- One pulley on an engine's shaft and one on a generator's, joined by an SPZ 772 V-belt. Both shafts run at 3,300 rpm, 260 mm apart.
- Both shafts are 25 mm, with an 8 × 7 mm parallel key.
- Datum: the shaft's shoulder. The belt's middle lies 15 mm from it. A clamping face presses from the other side, 24 mm from the shoulder; it is a 44 mm hub on the engine and a 36 mm washer on the generator.
- Power: about 1.9 kW through the belt.
- Under a mowing deck, behind a guard: damp, dust and grass.
- 2,000 a year.

Equal speeds mean equal pulleys, so one part serves both shafts. The belt fixes the size: 772 mm less twice 260 mm leaves 252 mm, which is the circumference of an 80 mm pitch circle. The rim is then 84 mm across. The belt runs at 13.8 m/s and pulls with 1,900 / 13.8 = 138 N.

I turn it from C45 bar, since 2,000 a year do not call for a casting.

The groove has the SPZ section, 34° and 9.7 mm wide at the rim, and is 11 mm deep, so the belt never touches the bottom. Its middle lies 9 mm from the clamped face, which puts it 15 mm from the shoulder.

The rim is 17 mm wide. A neck of 44 mm diameter carries on to the full 24 mm and meets the shoulder. The keyway is broached right through.

The bore is chamfered at both ends, by 0.6 mm at the clamped face and by 1 mm at the shoulder. There a sharp edge would ride on the radius in the shaft's corner, and hold the neck off the shoulder by nearly that radius. The 1 mm chamfer clears a radius of up to 1 mm, and lets the neck seat.

The model, in CadQuery:

```python
"""Pulley. The clamped face lies on z = 0, the shaft's shoulder at z = 24."""

import math
import cadquery as cq

SHAFT_D = 25
KEY_W = 8
KEY_TO = 15.8
PULLEY_D = 84
PULLEY_L = 24
PULLEY_RIM = 17
GROOVE_AT = 9
GROOVE_W = 9.7
GROOVE_DEEP = 11
GROOVE_ANGLE = 34
CUTTER_NECK = 44


def keyway(z0, z1):
    """The keyway of a 25 mm bore, toward +x."""
    return cq.Workplane("XY", origin=(0, 0, z0)).box(KEY_TO, KEY_W, z1 - z0, centered=(False, True, False))


def vee(deep):
    """The SPZ section (r, z) from the pulley's rim down to this depth."""
    top, low = GROOVE_W / 2, GROOVE_W / 2 - deep * math.tan(math.radians(GROOVE_ANGLE / 2))
    return [(PULLEY_D / 2, GROOVE_AT - top), (PULLEY_D / 2 - deep, GROOVE_AT - low), (PULLEY_D / 2 - deep, GROOVE_AT + low), (PULLEY_D / 2, GROOVE_AT + top)]


r, bore, rim = PULLEY_D / 2, SHAFT_D / 2, PULLEY_RIM
profile = [
    (bore, 0.6), (bore + 0.6, 0), (r - 0.6, 0), (r, 0.6),
    *vee(GROOVE_DEEP),
    (r, rim - 0.6), (r - 0.6, rim), (CUTTER_NECK / 2, rim), (CUTTER_NECK / 2, PULLEY_L),
    (bore + 1, PULLEY_L), (bore, PULLEY_L - 1),  # this chamfer clears the radius in the shaft's corner
]
pulley = (
    cq.Workplane("XZ")
    .polyline(profile)
    .close()
    .revolve(360, (0, 0, 0), (0, 1, 0))
    .cut(keyway(0, PULLEY_L))
)

result = pulley
```
